This part closes a drone's battery for good, so that no user can reach the cell. The tub below it is PA6, 23 by 49.1 mm outside with nose corners of 2.5; its mouth is 21.2 wide and runs from 1.2 to 47.9 mm behind the nose. Measured from the tub's rim, the bay's roof is 0.85 mm above, and the cell, up to 20.5 wide, rounded by 1 along its edges and easily pierced, lies 0.7 below and close to the rear wall. That wall rises through the lid's plane over a width of 16.4. In the nose wall a notch, 14.5 wide at the rim, holds a connector whose top is 3.3 below it and must be closed above the connector. Plan for 100,000 a year.

Closed for good, in large numbers and beside a cell that heat would damage, means an ultrasonic weld: it is quick and melts only the joint. The lid is therefore PA6 like the tub. It is moulded with a flat parting, 0.65 mm thick, which leaves 0.2 under the bay's roof.

A lip 1.3 mm deep enters the mouth. Its lowest part has 0.05 mm of play and finds the way. The land above it is 0.2 too large over 1 mm of depth, and melts as the lid is driven down.

The lip mustn't touch the pouch. It runs round the nose and along the sides only, and is left off at the rear, where the cell lies close to the wall. Beside the cell its inner face falls back by 0.2, which leaves 0.12 to the rounded edge of the widest cell. A tongue 14 mm wide reaches down to 0.1 above the connector and shuts the notch. A cut-out 16.6 wide lets the raised rear wall through.

The part in CadQuery (millimetres):

```python
"""Battery lid, drawn where it sits in the drone: the tub's rim is at z = LID_Z (25.65), its nose at y = PACK_NOSE (-19.3), and +z is up. As moulded: the lip's pilot finds the case's mouth, and the land above it is WELD_BITE too large and melts as the horn drives it down to the rim."""

import math
import cadquery as cq

DRAFT = 0.6
POLE_Z = 20.35
POLE_HALF = 6.8
RECEPTACLE_H = 4
PACK_HALF, PACK_NOSE, PACK_END, PACK_BOTTOM, PACK_NOSE_R = 11.5, -19.3, 29.8, 17.2, 2.5
PACK_WALL, PACK_END_WALL, PACK_SKIN, PACK_LEAD = 0.9, 1.2, 0.65, 1.2  # sides, both ends, floor and lid, the nose's ramps
CELL_T = 7
TAPE_T = 0.1
SWELL = 0.1 * CELL_T  # free room over the cell
PACK_FLOOR = PACK_BOTTOM + PACK_SKIN
CELL_TOP = PACK_FLOOR + TAPE_T + CELL_T
LID_Z = CELL_TOP + SWELL
PACK_TOP = LID_Z + PACK_SKIN
LIP_IN, WELD_BITE, WELD_DEPTH, LIP_PILOT = 0.5, 0.2, 1, 0.3  # shear joint for the ultrasonic weld
LIP_TAPER = 0.2  # below the cell's top, the lip's inner face falls back so far from the pouch
CREST_HALF = 8.2


def outline(half, nose, end, nose_r, end_r=0):
    """A rectangle from nose to end, with its own corner radius at each."""
    sketch = cq.Sketch().push([(0, (nose + end) / 2)]).rect(2 * half, end - nose).reset()
    sketch = sketch.vertices("<Y").fillet(nose_r).reset()
    if end_r:
        sketch = sketch.vertices(">Y").fillet(end_r).reset()
    return sketch


def level(z):
    return cq.Workplane("XY", origin=(0, 0, z))


def pack_mouth(grow=0):
    """The case's inside at its rim."""
    x, nose, end = PACK_HALF - PACK_WALL + grow, PACK_NOSE + PACK_END_WALL - grow, PACK_END - PACK_END_WALL + grow
    return outline(x, nose, end, PACK_NOSE_R - PACK_WALL + grow, max(0.4 + grow, 0.1))


def lip_inside(grow=0):
    """The lip runs round the nose and along both sides, and is open at the end, where the cell's tail lies close to the wall."""
    grow -= LIP_IN
    return outline(PACK_HALF - PACK_WALL + grow, PACK_NOSE + PACK_END_WALL - grow, PACK_END + 1, PACK_NOSE_R - PACK_WALL + grow)


tip = LID_Z - WELD_DEPTH - LIP_PILOT
lip = (
    level(LID_Z)
    .placeSketch(pack_mouth(WELD_BITE))
    .extrude(-WELD_DEPTH)
    .faces("<Z")
    .edges()
    .chamfer(WELD_BITE)
    .union(level(LID_Z).placeSketch(pack_mouth(-0.05)).extrude(-WELD_DEPTH - LIP_PILOT))
    .cut(level(LID_Z).placeSketch(lip_inside()).extrude(-2))
    .cut(
        level(tip)
        .placeSketch(lip_inside(LIP_TAPER))
        .extrude(CELL_TOP - tip, taper=math.degrees(math.atan2(LIP_TAPER, CELL_TOP - tip)))
    )
)

nose_ramp = (
    cq.Workplane("YZ")
    .polyline([(PACK_NOSE, PACK_TOP), (PACK_NOSE, PACK_TOP - 0.35), (PACK_NOSE + PACK_LEAD, PACK_TOP)])
    .close()
    .extrude(60, both=True)
)

# shuts the notch over the receptacle
shutter = (
    level(LID_Z)
    .center(0, PACK_NOSE + PACK_END_WALL + (LIP_IN - 0.3) / 2)
    .rect(2 * (POLE_HALF + 0.2), LIP_IN + 0.3)
    .extrude(LID_Z - (POLE_Z + RECEPTACLE_H / 2 + 0.1), taper=DRAFT)
    .mirror("XY", (0, 0, LID_Z))
)

crest = cq.Workplane("XY", origin=(0, PACK_END - PACK_END_WALL - 0.05, LID_Z)).box(
    2 * (CREST_HALF + 0.1), PACK_END_WALL + 1.05, 4, centered=(True, False, True)
)

lid = (
    level(LID_Z)
    .placeSketch(outline(PACK_HALF, PACK_NOSE, PACK_END, PACK_NOSE_R, 1.2))
    .extrude(PACK_SKIN)
    .faces(">Z")
    .edges()
    .chamfer(0.2)
    .cut(nose_ramp)
    .union(lip)
    .union(shutter)
    .cut(crest)
)

result = lid
```
